- It closes the back of a U-shaped hip yoke and takes the push rod that swings the right leg.
- Datum: hip centre; x outward, y back, z up.
- Yoke arms end at y = 46, spanning |x| = 35 to 40.5 and z = −12 to 8. Under the outer arm a step 2.5 mm high is free, from x = 30.5 to 40.5 and y = 37 to 46. Over that step a pad widens the arm inward, from x = 35 to 30.5 and z = −9.5 to −3.
- On the fore-and-aft axis, a steel boss 5 mm across ends at y = 47 and carries a 3 × 10 × 4 bearing. The block behind that boss ends at y = 45.5. It rolls with the leg about the same axis; at 40° outward, its limit, its top edge stands at z = 12.4 where x = 8.3.
- Rod ball: centre at x = −12.8, y = 37.5, z = 28.3; it clamps on a face at x = −8.3 with an M3 screw.
- Above z = 22 another crank swings outward of x = 0.5.
- Loads: rod 60 N, rising to 152 N with the leg fully back; bearing about 50 N.
- One a year.

One piece does two jobs, bar and lever, so the rod's force reaches the yoke without another joint. It is solid ABS, printed on its back with the bearing seat upright; the seat is then finished on the mill.

The bar is 81 mm long, 20 mm high and 5.5 mm thick. That thickness takes the 4 mm bearing, a 1 mm shoulder that touches only its outer ring, and 0.5 mm of sink. Four M2.5 screws go into the ends of the yoke's arms. A 2.5 mm tongue under the outer arm adds two M2 screws that take fore-and-aft pull in shear.

The lever is 7.8 mm thick and lies between x = −8.3 and −0.5, so it misses the other crank by 1 mm. A sloping gusset and a short brace spread its load into the bar. The brace's underside rises from z = 13 at the bar to 19 at its front end. With the leg rolled 40° outward it clears the block's top edge by 0.8 mm, and two prints need about 0.5 mm; 1 mm lower, it would clear by only 0.04 mm. A reamed hole with a hexagon pocket takes a steel threaded insert, and a recess opposite takes a wide washer, so the ball is not screwed into plastic.

The part in OpenSCAD (millimetres):

```openscad
// Right hip tie, from the hip's centre. It is drawn with x outward and then mirrored, so the finished part's outward side lies toward -x.

$fn = 96;
eps = 0.01;

SUNK_HEAD = [[2, 3.8], [2.5, 4.7]];  // screw size, head diameter
SUNK_LAND = 0.3;
HOLE_PLAY = 0.3;
LEAD_IN = 0.3;
WIDE_D = 9;  // wide M3 washer
WIDE_T = 0.8;
PRESS = 0.06;
REAMED_PRESS = 0.03;
// 623 bearing
BEARING_RING = 5.2;
BEARING_OUTSIDE = 10;
BEARING_WIDTH = 4;
GAP = 0.5;
// long ball seat, steel, tapped M3: the hexagon's across flats and thickness, the body's diameter, the length of both
INSERT_ACROSS = 9.525;
INSERT_FLANGE = 1.2;
INSERT_D = 6;
INSERT_LENGTH = 7;
RX_FLANGE = 14.5;
HORN_FACE = 21;
RIB_T = 8;
SPACER_W = 24;
INNER_SERVO_X = RIB_T / 2 + RX_FLANGE;
HIP_X = INNER_SERVO_X + RX_FLANGE + SPACER_W / 2;
HIP_CRANK = 47;
HIP_CRANK_T = 7.8;
CRANK_TIP = 7.5;
LEVER_ANGLE = 37;
CRANK_HUB_T = 5;
CRANK_SKIRT = HIP_CRANK_T - CRANK_HUB_T;
LEVER = [HIP_CRANK * cos(LEVER_ANGLE), HIP_CRANK * sin(LEVER_ANGLE)];  // y, z
BLOCK_BACK = 45.5;
YOKE_OUT = HIP_X - RIB_T / 2 - GAP;
YOKE_T = 5.5;
YOKE_LOW = -12;
YOKE_HIGH = 8;
TIE_SCREWS = [for (s = [1, -1], z = [-2, 4.5]) [s * (YOKE_OUT - YOKE_T / 2), z]];
LAP_X = 30.5;
LAP_Y = 37;
LAP_T = 2.5;
LAP_SCREWS = [[33, 40.5], [37.8, 40.5]];

YOKE_BACK = BLOCK_BACK + GAP;
LEVER_FACE = INNER_SERVO_X + HORN_FACE - CRANK_SKIRT - HIP_X;
LEVER_T = HIP_CRANK_T;
back = YOKE_BACK + YOKE_T;

// Extrudes a (y, z) profile from x = a to x = b.
module prism_x(a, b) {
    translate([a, 0, 0]) rotate([90, 0, 90]) linear_extrude(b - a) children();
}

// A countersunk hole down from z = 0.
module sunk_hole(size, depth) {
    head = lookup(size, SUNK_HEAD) / 2;
    r = (size + HOLE_PLAY) / 2;
    top = 0.2;
    rotate_extrude()
        polygon([
            [0, top], [head + 0.1, top], [head + 0.1, 0.1 - SUNK_LAND],
            [r, r - head - SUNK_LAND], [r, -depth - eps], [0, -depth - eps]
        ]);
}

// A seat with a lead-in, and a shoulder that touches the outer ring only.
module bearing_seat(depth, sink = 0) {
    r = (BEARING_OUTSIDE - PRESS) / 2;
    free = (BEARING_RING + BEARING_OUTSIDE) / 4;
    shoulder = -BEARING_WIDTH - sink;
    rotate_extrude()
        polygon([
            [0, eps], [r + LEAD_IN, eps], [r + LEAD_IN, 0], [r, -LEAD_IN],
            [r, shoulder], [free, shoulder], [free, -depth - eps], [0, -depth - eps]
        ]);
}

// A hexagon pocket and a reamed hole for an insert whose body ends depth under x = at.
module insert_seat(at, depth) {
    prism_x(at - (depth - INSERT_LENGTH + INSERT_FLANGE), at + eps)
        translate(LEVER) circle(d = (INSERT_ACROSS + 0.2) / cos(30), $fn = 6);
    prism_x(at - depth - eps, at + eps)
        translate(LEVER) circle(d = INSERT_D - REAMED_PRESS);
}

module back_bar() {
    translate([0, back, 0]) rotate([90, 0, 0]) linear_extrude(YOKE_T) {
        offset(r = 1) offset(delta = -1)
            translate([-YOKE_OUT, YOKE_LOW]) square([2 * YOKE_OUT, YOKE_HIGH - YOKE_LOW]);
        polygon([
            [-LEVER_FACE, 19], [12, 14], [24, YOKE_HIGH],
            [-24, YOKE_HIGH], [-12, 14], [LEVER_FACE, 19]
        ]);
    }
}

module lever() {
    prism_x(LEVER_FACE, LEVER_FACE + LEVER_T) {
        polygon([
            [YOKE_BACK, YOKE_HIGH], [back, YOKE_HIGH], [back, 25],
            LEVER + [5, 5.5], LEVER + [-5.5, -5], [YOKE_BACK, 12]
        ]);
        translate(LEVER) circle(CRANK_TIP);
    }
    // brace, over the block's top edge at full roll
    prism_x(LEVER_FACE + LEVER_T - eps, -LEVER_FACE)
        polygon([[YOKE_BACK, 13], [back, 13], [back, 19], [YOKE_BACK - 5, 21], [YOKE_BACK - 7, 19]]);
}

// The yoke's back bar, with the lever for the push rod; the lever stays inward of x = 0, to pass the other crank.
module left_hip_tie() {
    difference() {
        union() {
            back_bar();
            lever();
            // laps under the yoke's outer arm
            translate([LAP_X, LAP_Y, YOKE_LOW]) cube([YOKE_OUT - LAP_X, back - LAP_Y, LAP_T]);
        }
        translate([0, back, 0]) rotate([-90, 0, 0]) bearing_seat(YOKE_T, sink = GAP);
        for (c = TIE_SCREWS)
            translate([c[0], back, c[1]]) rotate([-90, 0, 0]) sunk_hole(2.5, YOKE_T);
        for (c = LAP_SCREWS)
            translate([c[0], c[1], YOKE_LOW]) rotate([180, 0, 0]) sunk_hole(2, LAP_T);
        prism_x(LEVER_FACE - eps, LEVER_FACE + WIDE_T)
            translate(LEVER) circle(d = WIDE_D + 0.2);
        insert_seat(LEVER_FACE + LEVER_T, LEVER_T - WIDE_T);
    }
}

mirror([1, 0, 0]) left_hip_tie();
```
